This rod presses the piston of a sealant cartridge forward by 216 mm. Taking the back of its push disc as datum, with the rod fully drawn back, the front guide's bore begins 5 mm behind the disc and the last part on the axis, a brake plate, ends 84 mm behind it. Below the axis the brake plate's thumb tab slopes down and back, to 96 mm behind the disc and 38 mm below the axis. Guides and gripping plates have bores of 7.2 to 7.3 mm. The disc is 3 mm thick with a 5.2 mm hole, and a thin M5 nut 2.5 mm high holds it from the front; nothing may stand out more than 6.5 mm ahead of the datum. Hardened plates bite the rod anywhere along its length while it pushes with up to 2,000 N. The user draws it back by hand and may hang the gun from it. Yearly need is 100,000, for wet sites.

Fully out, the rod stands 221 mm clear of its guide. At 7 mm diameter and with both ends taken as pinned, it buckles at about 5,000 N, two and a half times the highest load, and it slides in the given bores.

The bites call for a hard surface, so it is 42CrMo4 bright bar, hardened and plated. All forming comes first, while the bar is soft. The front end steps down to an M5 thread 6.5 mm long. The shoulder takes the thrust, at 116 MPa on the ring round the disc's hole, and the thread ends at the limit ahead.

The straight part is 308 mm long: 84 mm to the back of the brake plate, 216 mm of travel and 8 mm to spare. Behind it the bar turns down into a hook for the fingers or a nail, with 8 mm radii at its two corners, measured on the bar's centre line, and a chamfered end. Inside, the corners have only 4.5 mm, less than the bar's diameter, and their outer skin stretches by 44%, so they are bent red-hot, not cold, before the rod is hardened. With the rod fully out, the hook goes round the brake plate's thumb tab with only about 2 mm of room, so the 8 mm to spare can't be taken off the straight part.

CAD program (OpenSCAD, mm):

```openscad
// Rod. x runs backward along its axis and y up; the datum, the push disc's back, is at x = DISC_X = -8.7.

$fn = 96;
BEND_FN = 360;
EPS = 0.01;

ROD_D = 7;
ROD_BEND_X = 299.5;
HOOK_BENDS = [[75, 8], [22, 78], [65, 8]];  // degrees and radius
HOOK_END = 10;
HOOK_CHAMFER = 0.5;
TIP_THREAD = 5;  // M5
TIP_LENGTH = 6.5;
CUP_SHEET = 1.8;
RING_THICK = 2;
RING_GAP = 0.4;
THRUST_WASHER = 1;
SCREW_HEAD = 3.5;
CUP_X = -RING_THICK - RING_GAP;
FLOOR_X = CUP_X - CUP_SHEET;
SPIGOT_X = FLOOR_X - THRUST_WASHER;
DISC_X = SPIGOT_X - SCREW_HEAD;

// Bends down from the origin, where it heads along +x; children go on from its end.
module bend(angle, radius) {
    lap = EPS / radius * 180 / PI;
    translate([0, -radius, 0]) {
        rotate(90 - angle)
            rotate_extrude(angle = angle + lap, $fn = BEND_FN)
                translate([radius, 0])
                    circle(d = ROD_D, $fn = 96);
        rotate(-angle)
            translate([0, radius, 0])
                children();
    }
}

module hook_end() {
    r = ROD_D / 2;
    rotate([0, 90, 0])
        rotate_extrude()
            polygon([
                [0, -EPS],
                [r, -EPS],
                [r, HOOK_END - HOOK_CHAMFER],
                [r - HOOK_CHAMFER, HOOK_END],
                [0, HOOK_END]
            ]);
}

module hook(i = 0) {
    if (i < len(HOOK_BENDS))
        bend(HOOK_BENDS[i][0], HOOK_BENDS[i][1])
            hook(i + 1);
    else
        hook_end();
}

module rod() {
    translate([DISC_X, 0, 0])
        rotate([0, 90, 0])
            cylinder(d = ROD_D, h = ROD_BEND_X - DISC_X);
    translate([ROD_BEND_X, 0, 0])
        hook();
}

module tip() {
    translate([DISC_X - TIP_LENGTH, 0, 0])
        rotate([0, 90, 0])
            cylinder(d = TIP_THREAD, h = TIP_LENGTH + EPS);
}

union() {
    rod();
    tip();
}
```
